Inside an exoskeleton's backpack, the electronics need a common carrier. Positions are sideways from the middle, positive to the wearer's left, and up from the lowest fixing point.

- Fixing points, M5: (0, 0), (±104, 107) and (±88, 229) mm.
- Power board, M3: (0, 42), (±70, 42), (±88, 78), (0, 122) and (±88, 122).
- Computer, 350 g, M3: (±40, 140) and (±40, 230).
- Two servo drives, 70 g each, M3: (±88, 138) and (±88, 202).
- Braking resistor, M3: (19.9, 9.3) and (-19.9, 30.7). It takes 250 W for 5 s and must pass its heat into the carrier. Its thermostat has M3 points at (8, 8) and (8, 32).
- Room: the pack's inner half-width grows from 43 mm at 27 mm below the datum to 123 mm at 91 mm above it.
- All modules are fitted from the rear, before the carrier goes into the pack.

It shakes with every step. One a year.

A flat plate does the whole job, so I cut it by laser from 5052 sheet and avoid any bends. At 3 mm, an M3 thread gets six turns directly in the sheet. All modules can then be screwed on from the rear, without nuts behind.

The outline is 226 mm wide and 248 mm high. It tapers at the bottom to 88 mm to follow the pack's narrowing sides. Five 5.5 mm holes take the fixing screws, and twenty M3 threads the modules.

The braking resistor sits on solid metal near the lowest fixing point. One full burst is 250 x 5 = 1,250 J. The plate weighs about 0.29 kg, so once spread out this heat warms it by only about 5 K.

Two windows, behind the power board and behind the computer, remove about 105 g. They leave continuous strips of sheet between the fixing points.

The part in CadQuery (millimetres):

```python
"""Chassis. X runs to the wearer's left, Y up from 70 mm below the lowest fixing point, and Z forward; the modules sit on the face at Z = 0."""

import cadquery as cq

CLEAR = {3: 3.4, 4: 4.5, 5: 5.5, 6: 6.6, 8: 9}


def mirrored(points):
    """The points and their twins at -X."""
    return [*points, *[(-p[0], *p[1:]) for p in reversed(points) if p[0]]]


PACK_SCREWS = [*mirrored([(104, 177), (88, 299)]), (0, 70)]
CHASSIS_T = 3
POWER_BOARD_Z = 152
POWER_BOARD_SCREWS = mirrored([(70, -40), (88, -4), (88, 40)]) + [(0, -40), (0, 40)]
DUMP_Z = 90
DUMP_HOLES = [(-19.85, -10.7), (19.85, 10.7)]
COMPUTER_Z = 255
COMPUTER_EARS = mirrored([(40, -45), (40, 45)])
THERMOSTAT_X = 8
THERMOSTAT_PITCH = 24
SERVO_HOLES = ((0, -32), (0, 32))
WAIST_SERVO = (88, 240)

THERMOSTAT_SCREWS = [(THERMOSTAT_X, DUMP_Z + k * THERMOSTAT_PITCH / 2) for k in (-1, 1)]
CHASSIS_SCREWS = [*[(x, POWER_BOARD_Z + z) for x, z in POWER_BOARD_SCREWS], *[(x, COMPUTER_Z + z) for x, z in COMPUTER_EARS], *mirrored([(WAIST_SERVO[0] + x, WAIST_SERVO[1] + z) for x, z in SERVO_HOLES]),
                  *[(-x, DUMP_Z + z) for x, z in DUMP_HOLES]]

chassis = (
    cq.Workplane("XY")
    .polyline(mirrored([(44, 60), (113, 162), (113, 308)]))
    .close()
    .extrude(CHASSIS_T)
    .edges("|Z and (not <Y) and (not >Y)").fillet(10)
    .edges("|Z and <Y").fillet(8)
    .edges("|Z and >Y").fillet(12)
)

for window in (mirrored([(62, 122), (62, 182)]), mirrored([(32, 206), (32, 296)])):
    chassis = chassis.cut(
        cq.Workplane("XY").polyline(window).close().extrude(CHASSIS_T).edges("|Z").fillet(8)
    )

chassis = (
    chassis.faces(">Z")
    .workplane(origin=(0, 0, 0))
    .pushPoints(PACK_SCREWS)
    .hole(CLEAR[5])
    .pushPoints(CHASSIS_SCREWS + THERMOSTAT_SCREWS)
    .hole(3)
)

result = chassis
```
